At each end of a field platform's roof, two sloping arms spread the end sheet and carry a gathered curtain, 1.8 m long. Distances run down the arm from its upper end. A gusset plate on the frame takes M8 bolts at 50 and 190 mm, and a brace is bolted on with another M8 at 630; all three pass through the arm toward the cloth. The sheet is held on the outer face by 4.8 mm tapping screws at 450 and 1,000. Besides wind, somebody will pull the free foot with 300 N along the bolts' direction. The arms stand outdoors all season, and 48 are made a year.

Below the brace, the arm is a cantilever of 1.16 m. A 300 N pull makes 348 N m there, right at a bolt hole.

I take S355 tube, 38.1 square with a wall of 1.2: light, and flat-sided for gusset and cloth. With the hole taken out of both walls, the modulus is about 1.5 cm³, so the stress is about 235 MPa, against 355. In S235 the same pull would be at yield.

Such a thin wall would cave in under a tightened M8 bolt. So the three bolt holes, at 50, 190 and 630, are 13 mm through both walls, to take a short welded-in tube that carries the clamping force.

The two cloth screws need only the outer wall: 3.8 mm holes at 450 and 1,000, in which the screws cut their own thread. The arm is sawn to 1,790, which supports the curtain over nearly its whole length.

CAD program (CadQuery, mm):

```python
"""Tent arm."""

import cadquery as cq

TENT = (38.1, 38.1, 1.2)
CRUSH_HOLE = 13
STAY_ON_ARM = 630
ARM_LONG = 1790
ARM_BOLTS = (50, 190)
ARM_SCREWS = (450, 1000)

width, height, wall = TENT

bore = (
    cq.Workplane("YZ")
    .rect(width - 2 * wall, height - 2 * wall)
    .extrude(ARM_LONG)
    .edges("|X")
    .fillet(wall)
)
piece = (
    cq.Workplane("YZ")
    .rect(width, height)
    .extrude(ARM_LONG)
    .edges("|X")
    .fillet(2 * wall)
    .cut(bore)
)

top = cq.Workplane("XY", origin=(0, 0, height / 2))
bolts = (
    top.pushPoints([(x, 0) for x in (*ARM_BOLTS, STAY_ON_ARM)])
    .circle(CRUSH_HOLE / 2)
    .extrude(-height)
)
screws = (
    top.pushPoints([(x, 0) for x in ARM_SCREWS])
    .circle(3.8 / 2)
    .extrude(-2 * wall)
)

result = piece.cut(bolts).cut(screws)
```
